- Pivot pin for the flat links of a window stay.
- Datum: the face of the fixed piece on which the pin seats.
- Turning side: 3 mm thick in all (a 2 mm link on a 1 mm nylon washer of 5.3 mm bore, or a plastic slider of 3 mm), with a 5 mm hole and a 90° countersink of 7 mm in the far face. It must stay free to turn after the pin is set, with about 0.1 mm of end play.
- Fixed side: 2 mm thick, 3.5 mm hole, 90° countersink of 4.6 mm in its far face. Other links pass close by on both sides, so nothing may stand proud.
- Worst load: 440 N across the pin.
- Life: 10,000 openings, in rain, without oiling.
- Needed: 12 a window, 360,000 a year.

Setting a plain rivet would squeeze the link tight. This pin has a shoulder 3 mm long that seats on the fixed piece and takes the setting force, so the play is made in the heading die and not by the operator.

Stainless 304 wire is cold headed, which suits 360,000 a year and stands the rain. The shoulder is 4.85 mm in a 5 mm hole. The 90° head is sized for a countersink 0.2 mm smaller than the link's, so it sinks 0.1 mm deeper: that is the end play.

The tail is 3.4 mm, with a 2.2 mm bore 1 mm deep in its end. Only this thin rim flares, flush into the 4.6 mm countersink, and it needs less force than a solid tail. The model shows the tail as set. It is headed straight, about 2.13 mm long with the bore 1.13 mm deep, or it would not pass the 3.5 mm hole. At the shoulder the tail is solid: 440 N on 9.1 mm² is 48 MPa in shear. Bending weighs more: a link bears on the pin between its washer and its countersink, 1.5 mm from the seat, and 660 N·mm on 3.86 mm³ is 171 MPa. Even soft 304 yields only at about 205 MPa.

The model, in CadQuery:

```python
"""Short rivet, drawn as set. The head's outer face is at z = 0 and the tail points up; the seat, the brief's datum, is at z = 3."""

import cadquery as cq

LINK_T = 2
WASHER_T = 1
RIVET_D = 4.85
RIVET_SINK = 7
RIVET_RIM = 0.2
RIVET_PLAY = 0.1
TENON_D = 3.4
TENON_SINK = 4.6
TENON_BORE = 2.2
TENON_DEPTH = 1
SHOULDER = LINK_T + WASHER_T


def rivet_head(d, mouth):
    rim = mouth / 2 - RIVET_RIM
    return [(0, 0), (rim, 0), (rim, RIVET_RIM), (d / 2, (mouth - d) / 2)]


def shouldered(length):
    """Head and shoulder of a pivot. The shoulder seats on the fixed piece, so that setting the tail leaves the link free."""
    return rivet_head(RIVET_D, RIVET_SINK - 2 * RIVET_PLAY) + [(RIVET_D / 2, length), (TENON_D / 2, length)]


SHORT_RIVET = shouldered(SHOULDER), SHOULDER + LINK_T


def turned(profile):
    return cq.Workplane("XZ").polyline(profile).close().revolve(360, (0, 0), (0, 1))


def make_rivet(body, length):
    flare, floor = (TENON_SINK - TENON_D) / 2, length - TENON_DEPTH
    return turned(body + [(TENON_D / 2, length - flare), (TENON_SINK / 2, length), (TENON_BORE / 2 + flare, length),
                          (TENON_BORE / 2, length - flare), (TENON_BORE / 2, floor), (0, floor)])


result = make_rivet(*SHORT_RIVET)
```
